Needed: 3,000 impellers a year for a coolant pump, 250 l/min at 15 m and never over 3 bar with the valve closed. Speed is 3,450 rpm, clockwise seen from the motor. Chips of 3 mm come through.

Put z = 0 at the face of the impeller nearest the inlet, with z rising toward the motor.

- A flat casing wall lies at z = -0.5, with a 54 mm inlet. The casing bore is 122 mm; keep 4 mm or more to its cutwater, for the chips.
- The cover above is at z = 20.5, with a 48 mm recess up to z = 29.5.
- The shaft end is 19.98 mm across, from z = 8.5 to a shoulder at 28.5. Shims of 0.2 to 2 mm go against the shoulder, 1 mm nominal.
- A 6 x 6 x 14 mm key stands 2.5 mm out of the shaft. An M8 bolt with a 32 mm washer clamps from below.

Starting torque is 12 N m. Keep thrust toward the inlet low.

**Diameter.** 112 mm leaves 5 mm to the cutwater. Tip speed is 20.2 m/s. That gives about 17 m at the duty flow and 0.6 x 1,000 x 20.2² = 2.45 bar closed, both to be tested.

**Open vanes.** Without a front shroud the wheel needs no core, and chips are not trapped. It is sand cast in grey iron, turned, broached and balanced. Five vanes, 4 mm thick and 9 mm high, sweep back to 20 degrees at the rim. About 15 mm stays free between them at the inlet.

**Thrust.** Five ribs, 4.5 mm high, on the back of the 6 mm disc spin the liquid there and lower its pressure. They run 1 mm off the cover.

**Hub.** It is 36 mm across and runs from z = 7 to 27.5. Its lower end stands 1.5 mm past the shaft's, so the bolt clamps the hub and not the shaft. The key's 8 mm straight flank carries 1,200 N / (8 x 2.5) = 60 MPa, which grey iron bears. Over the keyway 5.2 mm of wall remains.

The part in build123d (millimetres):

```python
"""Impeller."""

from build123d import *

IMPELLER_D = 112
VANES, VANE_T, VANE_R, VANE_CENTRE, VANE_START, VANE_SWEEP = 5, 4, 43, 21.5, 208, 85
VANE_H, SHROUD_T, RIB_H, RIB_L, HUB_D, HUB_LOW, HUB_TOP, HUB_FILLET = 9, 6, 4.5, 30, 36, 7, 27.5, 3
KEY_W = 6
KEY_HUB_DEPTH = 2.8
END_D = 20


def turned(*points, arc=360):
    """A body of revolution through (r, z) or (r, z, corner radius)."""
    with BuildPart() as body:
        with BuildSketch(Plane.XZ) as section:
            with BuildLine():
                Polyline(*[p[:2] for p in points], close=True)
            make_face()
            for r, z, radius in (p for p in points if len(p) == 3):
                fillet(section.vertices().sort_by_distance((r, z, 0))[0], radius)
        revolve(axis=Axis.Z, revolution_arc=arc)
    return body.part


def impeller_body(stock=0):
    r, hub, back, draft = IMPELLER_D / 2 + stock, HUB_D / 2, VANE_H + SHROUD_T, stock / 4
    with BuildPart() as body:
        with BuildSketch(Plane.XY.offset(-stock)):  # arcs that end swept back, at 20 degrees to the rim
            with BuildLine(mode=Mode.PRIVATE):
                camber = CenterArc((VANE_CENTRE, 0), VANE_R, VANE_START, VANE_SWEEP)
            with PolarLocations(0, VANES):
                SlotArc(camber, VANE_T)
        extrude(amount=VANE_H + stock, taper=-1.5)
        add(turned((0, HUB_LOW - stock), (hub - draft, HUB_LOW - stock), (hub + 0.5, VANE_H), (2 * r, VANE_H), (2 * r, back),
                   (hub + 0.5, back, HUB_FILLET), (hub, HUB_TOP + stock), (0, HUB_TOP + stock)))
        fillet([e for e in body.edges().filter_by_position(Axis.Z, VANE_H - 0.1, VANE_H + 0.1) if not e.is_closed], 2)
        add(turned((0, -stock), (r, -stock), (r + draft, VANE_H), (r - draft, HUB_TOP + stock), (0, HUB_TOP + stock)), mode=Mode.INTERSECT)
        with BuildSketch(Plane.XY.offset(back)):  # back vanes lower the thrust toward the inlet and the pressure round the shaft
            with PolarLocations((IMPELLER_D - RIB_L) / 2 - 2, VANES):
                SlotOverall(RIB_L, VANE_T)
        extrude(amount=RIB_H + stock, taper=1.5)
    return body.part


with BuildPart() as impeller:
    add(impeller_body())
    with BuildSketch():
        Circle(END_D / 2)
        Rectangle(END_D / 2 + KEY_HUB_DEPTH, KEY_W, align=(Align.MIN, Align.CENTER))
    extrude(amount=HUB_TOP, mode=Mode.SUBTRACT)

result = impeller.part
```
